Vertical pivot that joins a 4 m jib to the bearings on its pillar. Levels are from the underside of the jib's box link, up positive.

- Two taper roller bearings, bore 90, width 32. Their wide ends face outward, at -37 and -210. They are preloaded from below by an M90 × 2 nut, 30 long, with a radial M6 lock screw 25 below its top.
- An upper lip seal for a 105 shaft lies between -14 and -26.
- The link is 210 deep. A steel collar under it and another on top hold the spindle; it goes in from below.
- An 8 mm mains lead comes up through the middle and leaves toward the rear at +85, in a bush for a 12 mm hole.
- Bending: 5 kNm at the upper bearing. Slow swinging by hand, under one turn.
- 200 a year.

Bending sets the section and the cable sets the bore. With 90 mm outside and 63 mm inside, the section modulus is 54,400 mm³, so 5 kNm gives 92 MPa. S355 carries that and welds to the collars; I turn it from hollow bar.

Going up, a 105 mm step stops the upper bearing and carries the seal. Above it the spindle is 90 mm in the lower collar and tapers to 80 mm for the upper one, because it enters from below and the bending fades toward the top.

Both bearing rings must slide for the nut to set the preload. Their seats are therefore 0.03 mm under size and short, with an 89 mm waist between. Below the M90 thread the end drops to 84 mm, so the lock screw bears on plain metal and not on the thread.

The part in FreeCAD (millimetres):

```python
"""Spindle. Welded through the inner link by its two collars; hollow for the mains lead. Both cones slide on, so that the nut can set them."""

import FreeCAD as App
import Part
from FreeCAD import Vector

SLIP = 0.03  # play of a pilot or a sliding seat, on the diameter
SHOULDER_BEARING = (90, 140, 32, 24, 2)
SHOULDER_BEARING_BORE, SHOULDER_BEARING_OD, SHOULDER_BEARING_T = SHOULDER_BEARING[:3]
PILLAR_HEIGHT = 3000
LINK_LEVEL = 3130  # underside of the inner link above the floor: zero height for the whole jib
ADJUSTER_HEIGHT = 35
FLANGE_THICK = 25
FLANGE_TOP = PILLAR_HEIGHT + ADJUSTER_HEIGHT + FLANGE_THICK
SHOULDER_SEAL = (105, SHOULDER_BEARING_OD, 12)
HOUSING_SEATS = (1, -108)  # shoulders of the upper and the lower bearing
COLLAR_THICK = 8
SPINDLE_BORE = 63
SPINDLE_TAIL_D = 84
SPINDLE_TOP = 224
SPINDLE_FILLET = SHOULDER_BEARING[4]
SPINDLE_D, SPINDLE_TAPER = (SHOULDER_BEARING_BORE, 80), (10, 200)  # in the lower and the upper collar, and the levels between which it tapers
SPINDLE_SHOULDER = FLANGE_TOP + HOUSING_SEATS[0] + SHOULDER_BEARING_T - LINK_LEVEL
SPINDLE_NUT_AT = FLANGE_TOP + HOUSING_SEATS[1] - SHOULDER_BEARING_T - LINK_LEVEL
SPINDLE_NUT_HEIGHT = 30
SPINDLE_NUT_THREAD = 18
SPINDLE_END = SPINDLE_NUT_AT - SPINDLE_NUT_HEIGHT - 2
SPINDLE_RELIEF = (SHOULDER_BEARING_BORE - 3, 5)
SPINDLE_SEAT_D, SPINDLE_SEAT, SPINDLE_WAIST_D, SPINDLE_RAMP = SHOULDER_BEARING_BORE - SLIP, SHOULDER_BEARING_T + 2, SHOULDER_BEARING_BORE - 1, 5
SPINDLE_PORT_AT = 85
LEAD_PORT_D = 12


def half_section(*corners):
    """A polygon of radii and heights."""
    points = [Vector(r, 0, z) for r, z in corners]
    return Part.Face(Part.makePolygon(points + points[:1]))


def spindle_waist():
    """Radii and heights of the relief between the two bearing seats, from below."""
    low, high = SPINDLE_NUT_AT + SPINDLE_SEAT, SPINDLE_SHOULDER - SPINDLE_SEAT
    return [(SPINDLE_SEAT_D / 2, low), (SPINDLE_WAIST_D / 2, low + SPINDLE_RAMP), (SPINDLE_WAIST_D / 2, high - SPINDLE_RAMP), (SPINDLE_SEAT_D / 2, high)]


bore, (thick, thin) = SHOULDER_BEARING_BORE, SPINDLE_D
edge = 1  # chamfer of the outer corners
thread_start = SPINDLE_NUT_AT - SPINDLE_NUT_THREAD
relief_start = SPINDLE_NUT_AT - 1
relief_end = relief_start + SPINDLE_RELIEF[1]
collar_d = SHOULDER_SEAL[0]

spindle = half_section(
    # tail and thread
    (SPINDLE_BORE / 2 + edge, SPINDLE_END),
    (SPINDLE_TAIL_D / 2 - edge, SPINDLE_END),
    (SPINDLE_TAIL_D / 2, SPINDLE_END + edge),
    (SPINDLE_TAIL_D / 2, thread_start),
    (bore / 2 - edge, thread_start),
    (bore / 2, thread_start + edge),
    # thread relief
    (bore / 2, relief_start),
    (SPINDLE_RELIEF[0] / 2, relief_start),
    (SPINDLE_RELIEF[0] / 2, relief_end),
    (SPINDLE_SEAT_D / 2, relief_end),
    # bearing seats
    *spindle_waist(),
    (SPINDLE_SEAT_D / 2, SPINDLE_SHOULDER),
    # shoulder
    (collar_d / 2 - edge, SPINDLE_SHOULDER),
    (collar_d / 2, SPINDLE_SHOULDER + edge),
    (collar_d / 2, -COLLAR_THICK - edge),
    (collar_d / 2 - edge, -COLLAR_THICK),
    # taper between the collars of the link
    (thick / 2, -COLLAR_THICK),
    (thick / 2, SPINDLE_TAPER[0]),
    (thin / 2, SPINDLE_TAPER[1]),
    (thin / 2, SPINDLE_TOP - edge),
    (thin / 2 - edge, SPINDLE_TOP),
    # bore
    (SPINDLE_BORE / 2 + edge, SPINDLE_TOP),
    (SPINDLE_BORE / 2, SPINDLE_TOP - edge),
    (SPINDLE_BORE / 2, SPINDLE_END + edge),
).revolve(Vector(0, 0, 0), Vector(0, 0, 1), 360)

shoulder_edges = [e for e in spindle.Edges
                  if isinstance(e.Curve, Part.Circle)
                  and abs(e.Curve.Radius - SPINDLE_SEAT_D / 2) < 1e-3
                  and abs(e.Curve.Center.z - SPINDLE_SHOULDER) < 1e-3]
spindle = spindle.makeFillet(SPINDLE_FILLET, shoulder_edges)

spindle = spindle.cut(Part.makeCylinder(LEAD_PORT_D / 2, thick, Vector(0, 0, SPINDLE_PORT_AT), Vector(-1, 0, 0)))

result = spindle
Part.show(result)
```
